We need a panel for the air controls on the gripper's handle. The handle is a frame of 22.2 mm tube: a crossbar (zero height), a top bar 125 mm above it, and uprights with 353 mm clear between them. The panel is welded to the back of both bars, and hands must still get round the uprights.

It holds two lever valves behind it, bodies 68 × 48 × 28 mm. Each has a 20 mm neck 18 mm from one end of its body, and two M4 threads 28 mm to one side of the neck, 28 mm apart. A regulator, 52 × 34 mm, has four M4 threads on a 20 mm square and a knob, 30 mm long, at one end that must be reachable. A piloted valve, 134 × 40 × 18 mm, has two M4 threads in its top, 104 mm apart, and ports along its back. Thumb forces only. 300 a year.

All four controls fit on one sheet if its top is bent back as a shelf. I use 3.04 mm S235, laser-cut and bent once with a 5 mm inside radius. The face is 142 mm high. It starts 6 mm below the crossbar's axis and ends level with the top bar's upper side, so both bars can be welded to it. At 190 mm wide, it leaves 81 mm on each side for a hand on the upright.

Two 21 mm holes, 110 mm apart and 88 mm up, take the valves' necks. With one valve turned end for end, the bodies sit side by side with 10 mm between them. The regulator's four holes are below the left valve, near the edge, so its knob sticks out past the panel.

The piloted valve hangs under the 60 mm shelf from two holes, with its ports facing back. All screw holes are 4.5 mm for M4, and the corners have 6 mm radii for the hands.

The part in CadQuery (millimetres):

```python
"""Valve plate. Its z = 0 lies 10 mm above the crossbar's axis; y runs from its front to the back."""

import cadquery as cq

SHEET = 3.04
SAFE_CORNER = 6  # of sheet that a hand can meet
M4_HOLE = 4.5
G1_8_FLATS = 13
BEND_RADIUS = 5
CROSSBAR_Z = -10
PANEL_WIDTH, PANEL_TOP, PANEL_FLANGE = 190, 126, 60
VALVE_X = 55
VALVE_Z = 78
PANEL_NECK_HOLE = 21
VALVE_SCREWS = [(28, -14), (28, 14)]
PORT_PITCH = 2 * G1_8_FLATS  # room for an open spanner between neighbours
REGULATOR_X = -52
REGULATOR_Z = 30
REGULATOR_SCREWS = 20
POWER_SIZE = (5 * PORT_PITCH + 4, 40, 18)  # the jaws' air-operated valve hangs under the plate's top flange
POWER_PORTS = {port: k * PORT_PITCH for k, port in enumerate("RAPBS", -2)}  # its two pilots are in its ends
POWER_SCREWS = [(POWER_PORTS[port], -POWER_SIZE[1] / 2) for port in "RS"]

PANEL_FOOT = CROSSBAR_Z - 6
PANEL_NECKS = [(-VALVE_X, VALVE_Z), (VALVE_X, VALVE_Z)]
PANEL_SCREWS = [(s * (x - VALVE_X), VALVE_Z + s * y) for s in (1, -1) for x, y in VALVE_SCREWS]
PANEL_SCREWS += [(REGULATOR_X + s * REGULATOR_SCREWS / 2, REGULATOR_Z + k * REGULATOR_SCREWS / 2) for s in (-1, 1) for k in (-1, 1)]
FLANGE_SCREWS = [(x, PANEL_FLANGE + y) for x, y in POWER_SCREWS]

OUTER_RADIUS = BEND_RADIUS + SHEET

part = (
    cq.Workplane("YZ")
    .workplane(offset=-PANEL_WIDTH / 2)
    .moveTo(0, PANEL_FOOT)  # y = 0 is its front
    .lineTo(0, PANEL_TOP - OUTER_RADIUS)
    .tangentArcPoint((OUTER_RADIUS, PANEL_TOP), relative=False)
    .lineTo(PANEL_FLANGE, PANEL_TOP)
    .lineTo(PANEL_FLANGE, PANEL_TOP - SHEET)
    .lineTo(OUTER_RADIUS, PANEL_TOP - SHEET)
    .tangentArcPoint((SHEET, PANEL_TOP - OUTER_RADIUS), relative=False)
    .lineTo(SHEET, PANEL_FOOT)
    .close()
    .extrude(PANEL_WIDTH)
    .edges("(|Y and <Z) or (|Z and >Y)")
    .fillet(SAFE_CORNER)
)

part = (
    part.copyWorkplane(cq.Workplane("XZ"))
    .pushPoints(PANEL_NECKS)
    .hole(PANEL_NECK_HOLE, SHEET)
    .pushPoints(PANEL_SCREWS)
    .hole(M4_HOLE, SHEET)
    .copyWorkplane(cq.Workplane("XY", origin=(0, 0, PANEL_TOP)))
    .pushPoints(FLANGE_SCREWS)
    .hole(M4_HOLE, SHEET)
)

result = part
```
